A bench stand rests on two long feet, one on each side of the vessel. Design the left one. Measure from the axis of the stand's post, at bench level.

- It bolts to the end of a cross plate: a vertical face 90 mm to the left, 14 mm high, with two M6 threads 15 mm deep, at 15 mm fore and aft and 7 mm up.
- The customer has a 5 mm hex key.
- This side carries up to 10 N, acting as far as 234 mm ahead of the axis. The load must not fall outside the foot.
- It must also support the stand at least 50 mm behind the axis.
- Outer limit: 125 mm to the left. Nothing may stick out to catch sleeves.
- The stand is carried by hand and wiped with water and 70% ethanol.
- Quantity: 1,500 a year.

A load 234 mm ahead calls for a foot that reaches 235 mm forward. With 65 mm behind the axis, the leg is 300 mm long.

It is cut from 14 mm square bar in aluminium 6061-T6, milled at the ends and on the toe's 20° bevel, drilled, chamfered and anodised. But for the chamfers, the bar's section stays as bought and matches the plate's height.

The screws are M6 × 20 socket caps for the 5 mm key. Their heads sit in counterbores 11 mm wide and 6.5 mm deep, so a 6 mm head stays below the outer face. That leaves 1.5 mm of metal above and below each counterbore, and 7.5 mm under the head. The screw then enters the plate by 12.5 mm.

Lifting at the toe gives 10 N × 235 mm = 2.35 N·m, or 78 N on each screw across their 30 mm spacing. One screw alone would let the leg pivot.

Sharp edges can cut the hand that carries or wipes the stand. The outer edges, the counterbores' rims and the holes' mouths at the plate are therefore chamfered by 0.3 mm before anodising. The foot still reaches 234.7 mm forward, past the load at 234 mm, and 0.9 mm of the outer face stays flat above and below each counterbore.

The part in CadQuery (millimetres):

```python
"""Left leg. X = 0 is the middle of its width, 97 mm left of the post's axis; Y = 0 is at that axis, Z = 0 at the bench; forward is -Y."""

from math import radians, tan
import cadquery as cq

m6_clear = 6.6
base_h = 14
leg_l, leg_w, leg_rear = 300, 14, 65  # leg_rear: from the post to the rear end
toe_h, toe_angle = 6, 20
toe_l = (base_h - toe_h) / tan(radians(toe_angle))
screw_pitch, cbore_d, cbore_depth = 30, 11, 6.5
edge = 0.3  # chamfer on the outer edges and at both ends of the screw holes, for the hand
side = -1

toe = leg_rear - leg_l
screw_plane = cq.Plane(origin=(side * leg_w / 2, 0, base_h / 2), xDir=(0, 1, 0), normal=(side, 0, 0))

leg = (
    cq.Workplane("YZ")
    .polyline([(toe, 0), (leg_rear, 0), (leg_rear, base_h), (toe + toe_l, base_h), (toe, toe_h)])
    .close()
    .extrude(leg_w / 2, both=True)
    .edges("|X").chamfer(edge)
    .copyWorkplane(cq.Workplane(screw_plane))
    .rarray(screw_pitch, 1, 2, 1)
    .cboreHole(m6_clear, cbore_d, cbore_depth)
    .faces("<X or >X").edges().chamfer(edge)
)

result = leg
```
